- Joins a motor's rotor to a planetary stage and turns an encoder gear. Ratio 7.75, fixed ring of 81 teeth.
- Datum: front end of the rotor's hub, z = 0, front is +z.
- Planets: three, 34 teeth, module 0.5, 20°, no shift, axes 11.75 mm out, z = 0.5 to 8.5. The shaft enters between them blind.
- Front bearing: 4 mm bore, z = 9.5 to 13.5; the shaft slides into it at assembly.
- Rotor hub: z = -6.5 to 0, splined with spaces of the sun's own tooth form, 6.2 mm over the tips.
- Rear bearing: 5 mm bore, z = -11.5 to -6.5, pressed on.
- Encoder gear: from z = -11.8 rearward, 3.06 mm hole with a flat 1.13 mm from the axis; its magnet begins at z = -14.8.
- 2.2 N m peak, 3,180 rpm, greased.
- 10,000 a year.

The ratio asks for 81/6.75 = 12 teeth. So few would be undercut, so the profile is shifted by +0.5, which also fills the 11.75 mm centre distance.

Each mesh carries 2.2/(3 × 0.003) = 244 N, or less than 249 MPa at the roots over the planets' 8 mm. That and the rolling contact call for case-hardened 16MnCr5.

The sun is too small to bore for a shaft, so gear and shaft are one piece, turned from bar. The teeth run on into the rotor's hub, turned down to 6.22 mm: one hobbing pass cuts gear and spline, the tips centre the rotor with 0.02 mm of press, and the flanks drive. The full teeth stop against the hub.

Behind the spline come a 5.006 mm journal and a 3 mm stub with a flat. The front tip is 3.98 mm and slides into its bearing. Spline tips and journals are ground in one holding, so they run true together. The teeth's front ends are chamfered to find the planets.

The part in FreeCAD (millimetres):

```python
"""Sun shaft."""

import math
import FreeCAD as App
import Part
from FreeCAD import Vector


class Bearing:
    def __init__(self, bore, outer, width, shoulder):
        self.bore, self.outer, self.width, self.shoulder = bore, outer, width, shoulder


class Gear:
    def __init__(self, module, teeth, shift, backlash):
        self.module, self.teeth, self.shift, self.backlash = module, teeth, shift, backlash


LEAD_IN = 0.3  # chamfer on seats and spigots
EDGE = 0.2  # broken edge
SEAT_PLAY = 0.02  # on the diameter, where a ring slides or is set in retaining compound
CASE_L = 28
COVER_H = 13.5
BOSS_H = 3.5
FLANGE_PROUD = 0.5
TIP_BEARING = Bearing(4, 9, 4, 5.6)  # 684
ROTOR_BEARING = Bearing(5, 16, 5, 8.5)  # 625
SUN, PLANET, RING = Gear(0.5, 12, 0.5, 0.0), Gear(0.5, 34, 0, 0.035), Gear(0.5, 81, 0, -0.015)  # 0.05 of backlash in each mesh
ORBIT = RING.module * (RING.teeth - PLANET.teeth) / 2
GEAR_W, SUN_W, TOOTH_LEAD_IN = 8, 9, 0.5
RECESS_L = 6
RECESS_STEP_L = 0.5
DISC_BOSS_H = 0.6
DISH_H = 1.2
SPLINE_D = 6.2
SPLINE_FIT = 0.02
SUN_COLLAR_D, JOURNAL_FIT = 5, 0.006  # rear journal k5; the tip slides into its bearing
STUB_D, STUB_FLAT, STUB_L = 3, 1.1, 2.8
GEAR_Z = 26
ROTOR_Z = 18.4
FACE_Z = COVER_H + CASE_L
FLANGE_Z = FACE_Z + BOSS_H + FLANGE_PROUD
TIP_BEARING_Z = FLANGE_Z - RECESS_L - RECESS_STEP_L - TIP_BEARING.width
ROTOR_BEARING_Z = ROTOR_Z + DISH_H - DISC_BOSS_H - ROTOR_BEARING.width
SUN_Z = GEAR_Z - (SUN_W - GEAR_W) / 2


def polar(radius, angle):
    return Vector(radius * math.cos(math.radians(angle)), radius * math.sin(math.radians(angle)), 0)


def half_section(points):
    """The face that is revolved about z."""
    corners = [Vector(radius, 0, z) for radius, z in points]
    return Part.Face(Part.makePolygon(corners + corners[:1]))


def tip_radius(gear, addendum=1.0):
    return gear.module * (gear.teeth / 2 + gear.shift + addendum)


def flank(gear, addendum=1.0, dedendum=1.25):
    """One 20 degree involute from its foot to the tip, as (radius, degrees from the tooth's middle)."""
    pressure = math.radians(20)
    base = gear.module * gear.teeth / 2 * math.cos(pressure)
    half = (math.pi / 2 + 2 * gear.shift * math.tan(pressure) - gear.backlash / gear.module) / gear.teeth + math.tan(pressure) - pressure
    first, last = (math.sqrt(max((r / base) ** 2 - 1, 0)) for r in (tip_radius(gear, -dedendum), tip_radius(gear, addendum)))
    rolls = [math.sqrt(first**2 + (last**2 - first**2) * k / 4) for k in range(5)]
    return [(base * math.hypot(1, roll), math.degrees(half - roll + math.atan(roll))) for roll in rolls]


def gear_outline(gear, addendum=1.0, dedendum=1.25):
    """A spur gear with a tooth on the x axis."""
    points, root, pitch = flank(gear, addendum, dedendum), tip_radius(gear, -dedendum), 360 / gear.teeth
    (foot, foot_angle), (tip, tip_angle) = points[0], points[-1]
    edges = []
    for middle in (k * pitch for k in range(gear.teeth)):
        sides = []
        for side in (-1, 1):
            curve = Part.BSplineCurve()
            curve.interpolate([polar(radius, middle + side * angle) for radius, angle in points])
            line = Part.LineSegment(polar(root, middle + side * foot_angle), polar(foot, middle + side * foot_angle))
            sides.append((line.toShape(), curve.toShape()))
        (line_1, curve_1), (line_2, curve_2) = sides
        tip_arc = Part.Arc(polar(tip, middle - tip_angle), polar(tip, middle), polar(tip, middle + tip_angle)).toShape()
        root_arc = Part.Arc(polar(root, middle + foot_angle), polar(root, middle + pitch / 2), polar(root, middle + pitch - foot_angle)).toShape()
        edges += [line_1, curve_1, tip_arc, curve_2, line_2, root_arc]
    return Part.Face(Part.Wire(edges))


SUN_SEAT_R, SUN_JOURNAL_R = (SPLINE_D + SPLINE_FIT) / 2, (ROTOR_BEARING.bore + JOURNAL_FIT) / 2
SUN_TIP_R, SUN_COLLAR = (TIP_BEARING.bore - SEAT_PLAY) / 2, TIP_BEARING_Z - SUN_Z
SUN_TIP = SUN_COLLAR + TIP_BEARING.width
SUN_SEAT_END = ROTOR_BEARING_Z + ROTOR_BEARING.width + LEAD_IN - SUN_Z
STUB_START = ROTOR_BEARING_Z - LEAD_IN - SUN_Z
STUB_END = STUB_START - STUB_L
SUN_FRONT = [(SUN_TIP_R - TOOTH_LEAD_IN, SUN_TIP), (SUN_TIP_R, SUN_TIP - TOOTH_LEAD_IN), (SUN_TIP_R, SUN_COLLAR), (SUN_COLLAR_D / 2, SUN_COLLAR), (SUN_COLLAR_D / 2, SUN_W),
             (tip_radius(SUN) + EDGE, SUN_W - TOOTH_LEAD_IN - EDGE)]  # the teeth's ends lead in between the planets
SUN_REAR = [(STUB_D / 2 - LEAD_IN, STUB_END), (STUB_D / 2, STUB_END + LEAD_IN), (STUB_D / 2, STUB_START), (SUN_JOURNAL_R - EDGE, STUB_START),
            (SUN_JOURNAL_R, STUB_START + EDGE), (SUN_JOURNAL_R, SUN_SEAT_END), (SUN_SEAT_R - EDGE, SUN_SEAT_END), (SUN_SEAT_R, SUN_SEAT_END + LEAD_IN), (SUN_SEAT_R, 0)]

section = half_section([(0, STUB_END), *SUN_REAR, (ORBIT / 2, 0), *SUN_FRONT[::-1], (0, SUN_TIP)])
section.rotate(Vector(0, 0, 0), Vector(0, 0, 1), 180 / SUN.teeth)  # the seam falls between two teeth
sun = section.revolve(Vector(0, 0, 0), Vector(0, 0, 1), 360)

# all that lies outside the teeth
teeth_l = SUN_W - SUN_SEAT_END
teeth = gear_outline(SUN).extrude(Vector(0, 0, teeth_l))
outside = Part.makeCylinder(ORBIT, teeth_l).cut(teeth)
sun = sun.cut(outside.translated(Vector(0, 0, SUN_SEAT_END)))

flat = Part.makeBox(STUB_D - STUB_FLAT, STUB_D, STUB_L, Vector(STUB_FLAT, -STUB_D / 2, STUB_END))
sun = sun.cut(flat)  # drives the encoder pinion

result = sun.removeSplitter()
Part.show(result)
```
